A training head of 1.5 kg sits on this piece, which aims it and is locked by a clamp. Heights count from the centre of its ball joint. The clamp's seat and lip are shaped for a 30 mm ball and grip it in two rings, 20 degrees below and above the equator; the lip's mouth is 27.8 mm wide, its top edge at 6.4 mm, and must pass over the whole upper part. The joint must tilt at least 30 degrees any way. The head's soft socket tapers from 25 to 20 mm over 60 mm and must not turn; its mouth sits near 42 mm. A ribbed core fills the inside: a 22 mm ball, a 6 mm stem, then a taper from 17 mm at 42 mm to 12.5 mm at its top, at 94 mm. It has a 10.6 mm bore from below, up to 8 mm. Combing bends the joint with 4.7 N m. Make 50,000 a year.

The stem decides the material. It must be thin to tilt far, yet carry 4.7 N m; at 14 mm that is 17 MPa, comfortable for PA6-GF30. It allows 37.5 degrees before it meets the clamp's mouth.

The piece is injection moulded over the core as an even 4 mm skin, so nothing is thick enough to sink badly. Four 1.5 mm holes are left by pins that steady the core in the mould, and the core's bore runs on through the ball's foot for a larger pin.

Above the stem a cone widens to 25 mm, then the taper narrows to 20.5 mm over 56 mm and wedges in the socket. Six flutes, just under 2 mm deep, leave lands that bite and stop the head turning. They open the way the mould halves part. The parting seam stands proud only above the ball, and the ball's flat foot stays clear of the seat's ring at full tilt.

The model, in FreeCAD:

```python
"""Peg."""

import FreeCAD as App
import Part
from FreeCAD import Vector
from math import atan, degrees, radians, sin, sqrt, tan

DRAFT = 1
BALL_R, STEM_R, TAPER_R, TAPER_H = 15, 7, 12.5, 42
TOP_R, TOP_H, TOP_CROWN = 10.25, 98, 0.3
FLUTES, FLUTE_W, FLUTE_DEPTH, FLUTE_FOOT = 6, 4.6, 1.9, 44
SEAM_W, SEAM_H = 0.5, 0.15
BALL_FOOT, BORE_R, BORE_TOP = -13.2, 5.3, 8  # the ball is whole where the seat meets it at full tilt
PIN_D, PIN_HEIGHTS = 1.5, (30, 74)  # marks of the pins that steady the core in the mould
SKIN, CORE_WEB, CORE_SLOTS, CORE_PITCH = 4, 2.5, 14, 5.5
ROUND = 1  # radius at the corners of the turned outlines

ORIGIN, Y_AXIS, Z_AXIS = Vector(0, 0, 0), Vector(0, 1, 0), Vector(0, 0, 1)


def rounding(centre, start, end):
    """The arc of a rounded corner from start to end."""
    middle = (start + end) * 0.5 - centre
    return Part.Arc(start, centre + middle.normalize() * ROUND, end)


def line_corner(before, corner, after):
    """The rounding between two straight lines that meet in the corner."""
    back, ahead = (before - corner).normalize(), (after - corner).normalize()
    half = back.getAngle(ahead) / 2
    centre = corner + (back + ahead).normalize() * (ROUND / sin(half))
    reach = ROUND / tan(half)
    return rounding(centre, corner + back * reach, corner + ahead * reach)


def stem_corner(ball_r, stem, after):
    """The rounding between the ball and the line that rises from it."""
    along = (after - stem).normalize()
    out = Vector(along.z, 0, -along.x)
    start = stem + out * ROUND
    s = start.dot(along)
    rise = sqrt((ball_r + ROUND) ** 2 - start.dot(start) + s**2) - s
    centre = start + along * rise
    return rounding(centre, centre * (ball_r / (ball_r + ROUND)), centre - out * ROUND)


def ball_bore():
    """The hollow in the ball, by which the core stands on a pin in the peg's mould."""
    height = BORE_TOP - BALL_FOOT
    top_r = BORE_R - height * tan(radians(DRAFT))
    return Part.makeCone(BORE_R, top_r, height, Vector(0, 0, BALL_FOOT))


def make_peg_core():
    ball_r, stem_r = BALL_R - SKIN, STEM_R - SKIN
    bottom = Vector(0, 0, -ball_r)
    stem = Vector(stem_r, 0, sqrt(ball_r**2 - stem_r**2))
    neck = Vector(stem_r, 0, BALL_R)
    taper = Vector(TAPER_R - SKIN, 0, TAPER_H)
    top = Vector(TOP_R - SKIN, 0, TOP_H - SKIN)
    middle = Vector(0, 0, TOP_H - SKIN)
    stem_round = stem_corner(ball_r, stem, neck)
    top_round = line_corner(taper, top, middle)
    outline = Part.Wire([
        Part.Arc(bottom, Vector(ball_r, 0, 0), stem_round.StartPoint).toShape(),
        stem_round.toShape(),
        Part.makePolygon([stem_round.EndPoint, neck, taper, top_round.StartPoint]),
        top_round.toShape(),
        Part.makePolygon([top_round.EndPoint, middle, bottom]),
    ])
    core = Part.Face(outline).revolve(ORIGIN, Z_AXIS, 360)

    web, outside = -CORE_WEB / 2, -CORE_WEB / 2 - TAPER_R
    narrow = CORE_PITCH / 4
    wide = narrow + TAPER_R * tan(radians(DRAFT))
    slots = []
    for i in range(CORE_SLOTS):
        z = sum(PIN_HEIGHTS) / 2 + (i - (CORE_SLOTS - 1) / 2) * CORE_PITCH
        section = Part.makePolygon([
            Vector(-TAPER_R, web, z - narrow),
            Vector(-TAPER_R, web, z + narrow),
            Vector(-TAPER_R, outside, z + wide),
            Vector(-TAPER_R, outside, z - wide),
            Vector(-TAPER_R, web, z - narrow),
        ])
        slots.append(Part.Face(section).extrude(Vector(2 * TAPER_R, 0, 0)))
    slots = Part.makeCompound(slots)
    return core.cut(slots).cut(slots.mirror(ORIGIN, Y_AXIS))


def make_flute():
    """The cutter of a flute, with a round foot and an open top."""
    # it opens toward +y, the way the mould leaves
    floor, mouth = -FLUTE_W / 2, TAPER_R - FLUTE_W / 2
    narrow = FLUTE_W / 2
    wide = narrow + TAPER_R * tan(radians(2 * DRAFT))
    z = FLUTE_W / 2
    section = Part.makePolygon([
        Vector(-narrow, floor, z),
        Vector(narrow, floor, z),
        Vector(wide, mouth, z),
        Vector(-wide, mouth, z),
        Vector(-narrow, floor, z),
    ])
    half = Part.makePolygon([
        Vector(0, floor, z),
        Vector(narrow, floor, z),
        Vector(wide, mouth, z),
        Vector(0, mouth, z),
        Vector(0, floor, z),
    ])
    groove = Part.Face(section).extrude(Vector(0, 0, TOP_H - z))
    foot = Part.Face(half).revolve(Vector(0, 0, z), Y_AXIS, 180)
    flute = groove.fuse(foot).removeSplitter()
    edges = [
        e for e in flute.Edges
        if e.BoundBox.YMax < floor + 0.1 and e.BoundBox.ZMin < TOP_H / 2
    ]
    return flute.makeFillet(FLUTE_W / 2 - 0.2, edges)


def peg_outside():
    """The peg as the two halves of its mould shape it."""
    stem = Vector(STEM_R, 0, sqrt(BALL_R**2 - STEM_R**2))
    taper_top = Vector(TAPER_R, 0, TAPER_H)
    top = Vector(TOP_R, 0, TOP_H)
    crown = Vector(0, 0, TOP_H + TOP_CROWN)
    taper = degrees(atan((TAPER_R - TOP_R) / (TOP_H - TAPER_H)))
    flute = make_flute()

    foot_z = BALL_FOOT + ROUND
    foot_centre = Vector(sqrt((BALL_R - ROUND) ** 2 - foot_z**2), 0, foot_z)
    foot_round = rounding(
        foot_centre,
        foot_centre - Vector(0, 0, ROUND),
        foot_centre * (BALL_R / (BALL_R - ROUND)),
    )
    stem_round = stem_corner(BALL_R, stem, taper_top)
    top_round = line_corner(taper_top, top, crown)
    outline = Part.Wire([
        foot_round.toShape(),
        Part.Arc(foot_round.EndPoint, Vector(BALL_R, 0, 0), stem_round.StartPoint).toShape(),
        stem_round.toShape(),
        Part.makePolygon([stem_round.EndPoint, taper_top, top_round.StartPoint]),
        top_round.toShape(),
        Part.makePolygon([top_round.EndPoint, crown, Vector(0, 0, BALL_FOOT), foot_round.StartPoint]),
    ])
    peg = Part.Face(outline).revolve(ORIGIN, Z_AXIS, 360)
    # turned so that the closing edge of the revolved faces runs into a flute, not along a rib
    peg = peg.rotated(ORIGIN, Z_AXIS, 180 / FLUTES)
    for k in range(FLUTES // 2):
        way = (k + 0.5) * 360 / FLUTES
        placed = (
            flute.rotated(ORIGIN, Z_AXIS, -way)
            .rotated(ORIGIN, Y_AXIS, -taper)
            .translated(Vector(TAPER_R - FLUTE_DEPTH + FLUTE_W / 2, 0, FLUTE_FOOT))
            .rotated(ORIGIN, Z_AXIS, way)
        )
        peg = peg.cut(placed).cut(placed.rotated(ORIGIN, Z_AXIS, 180))
    # the seam where the mould parts; it is kept off the ball's clamping face
    edge = [(r + SEAM_H, z) for r, z in ((STEM_R, stem.z + 1), (TAPER_R, TAPER_H), (TOP_R, TOP_H - 1))]
    points = [Vector(x, -SEAM_W / 2, z) for x, z in edge + [(-r, z) for r, z in reversed(edge)]]
    seam = Part.Face(Part.makePolygon(points + points[:1])).extrude(Vector(0, SEAM_W, 0))
    return peg.fuse(seam)


def pin_holes():
    """The holes of the mould's pins, from both sides down to the core."""
    return Part.makeCompound([
        Part.makeCylinder(PIN_D / 2, 2 * BALL_R, Vector(0, -BALL_R, z), Y_AXIS)
        for z in PIN_HEIGHTS
    ])


result = peg_outside().cut(ball_bore()).cut(pin_holes()).cut(make_peg_core())
Part.show(result)
```
